A walking toy of 350 g has its leg drive under an open frame. This part closes the drive from below and ties together the ends of the frame's three pillars. Heights are above the floor, radii from the toy's upright axis.

- Pillars: at radius 26.8 mm, 120 degrees apart, 4.0 mm across at the end, end faces at 26.5 mm. Each has an axial hole of 1.7 mm, 9 mm deep.
- Above it turn a shaft, whose end is at 27.9 mm on the axis, and leg guides with their undersides at 26.7 mm from radius 14 mm outward. Stay below 26 mm, except within 7 mm of a pillar's axis.
- Keep 12 mm clear of the floor and stay within radius 34 mm.
- It must come off for service.
- The feet reach a flat floor first, but this part is struck if the toy falls on something that stands up between them.
- 200,000 a year.

The plate has to bridge from the centre to three points while staying under the moving guides. I make it a shallow cup of 16.5 mm radius with three arms, moulded in ABS. The cup's floor is 15.5 mm above the ground and its wall 1.8 mm thick.

Each arm slopes up from the cup to its pillar. It is a trough with two ribs of about 1.4 mm on a floor, which is stiffer than a flat strip of the same plastic and has no thick section to sink.

At its end a boss rises 2.5 mm round the pillar, in a socket of 4.15 mm that widens upward. The socket takes sideways blows, so the screw does not have to. Under the pillar lie 2 mm of plastic and a 4.2 mm well for the screw's head. A 2 x 6 mm tapping screw then has 4 mm of thread in the pillar, and its head stays out of reach of the floor.

The model, in FreeCAD:

```python
"""Lower plate."""

import math
import FreeCAD as App
import Part
from FreeCAD import Vector

DRAFT = 1.0
WALL = 1.8
SMALL_CLEAR = 2.2
SMALL_WELL = 4.2
WELL_FLOOR = 2.0
PILLAR_R, PILLAR_D, PILLAR_Z, PILLAR_ANGLES = 26.8, 4.0, 26.5, (90, 210, 330)
CUP_R, CUP_Z, CUP_TOP = 16.5, 15.5, 22.5


def tan(a):
    return math.tan(math.radians(a))


Z = Vector(0, 0, 1)


def rod(d, at, way, length, draft=0.0):
    """A round boss or hole, d across where it starts; it narrows by draft degrees a side."""
    if draft:
        return Part.makeCone(d / 2, d / 2 - length * tan(draft), length, at, way)
    return Part.makeCylinder(d / 2, length, at, way)


def oblong(u0, u1, v0, v1, z):
    """A rectangular wire at height z."""
    return Part.makePolygon([Vector(u, v, z) for u, v in ((u0, v0), (u1, v0), (u1, v1), (u0, v1), (u0, v0))])


def strap(a, b, width, z):
    """A strip with round ends about x = a and x = b, as a wire at height z."""
    r = width / 2
    return Part.Wire([
        Part.LineSegment(Vector(a, -r, z), Vector(b, -r, z)).toShape(),
        Part.Arc(Vector(b, -r, z), Vector(b + r, 0, z), Vector(b, r, z)).toShape(),
        Part.LineSegment(Vector(b, r, z), Vector(a, r, z)).toShape(),
        Part.Arc(Vector(a, r, z), Vector(a - r, 0, z), Vector(a, -r, z)).toShape(),
    ])


def side_prism(corners):
    """The outline (x, z) drawn out 5 mm to each side of the XZ plane."""
    points = [Vector(x, -5, z) for x, z in corners]
    return Part.Face(Part.makePolygon(points + points[:1])).extrude(Vector(0, 10, 0))


def bowl(r, z, top, radius):
    """A round block, r at the top and 0.15 less at the bottom, with a rounded bottom edge."""
    block = Part.makeCone(r - 0.15, r, top - z, Vector(0, 0, z))
    return block.makeFillet(radius, [e for e in block.Edges if abs(e.CenterOfMass.z - z) < 1e-4])


def around(shape):
    """A copy of the shape at each pillar angle."""
    return [shape.rotated(Vector(0, 0, 0), Z, angle) for angle in PILLAR_ANGLES]


cup = bowl(CUP_R, CUP_Z, CUP_TOP, 4)

# An arm to each pillar: two ribs on a sloping floor, and a screw boss
plan = strap(8, PILLAR_R, 7.6, CUP_TOP)
upper = Part.makeLoft([plan, strap(8, PILLAR_R, 7.6 - 2 * 6 * tan(DRAFT), CUP_TOP + 6)], True, True)
lower = Part.makeLoft([strap(8, PILLAR_R, 7.6 - 2 * 7 * tan(DRAFT), CUP_TOP - 7), plan], True, True)
arm = upper.fuse(lower)
arm = arm.common(side_prism([(4, CUP_Z), (13, CUP_Z), (31, 21), (31, 26.8), (24, 26.8), (14, CUP_TOP), (4, CUP_TOP)]))
arm = arm.fuse(rod(6.6, Vector(PILLAR_R, 0, CUP_TOP), Z, PILLAR_Z + 2.5 - CUP_TOP, DRAFT)).removeSplitter()

inset = 12 * tan(DRAFT)
trough = Part.makeLoft([oblong(12 + inset, 22.6 - inset, -2.4 + inset, 2.4 - inset, 16),
                        oblong(12, 22.6, -2.4, 2.4, 28)], True, True)
trough = trough.common(side_prism([(10, 17.4), (13, 17.4), (24, 20.8), (24, 30), (10, 30)]))

plate = cup.fuse(around(arm)).removeSplitter()
plate = plate.cut(around(trough))
plate = plate.cut(bowl(CUP_R - WALL, CUP_Z + WALL, CUP_TOP + 2, 2.2))

for hole in (rod(PILLAR_D + 0.15, Vector(PILLAR_R, 0, PILLAR_Z), Z, 3, -2),
             rod(SMALL_CLEAR, Vector(PILLAR_R, 0, 20), Z, 10),
             rod(SMALL_WELL, Vector(PILLAR_R, 0, PILLAR_Z - WELL_FLOOR), -Z, 9, -DRAFT)):
    plate = plate.cut(around(hole))

result = plate.removeSplitter()
Part.show(result)
```
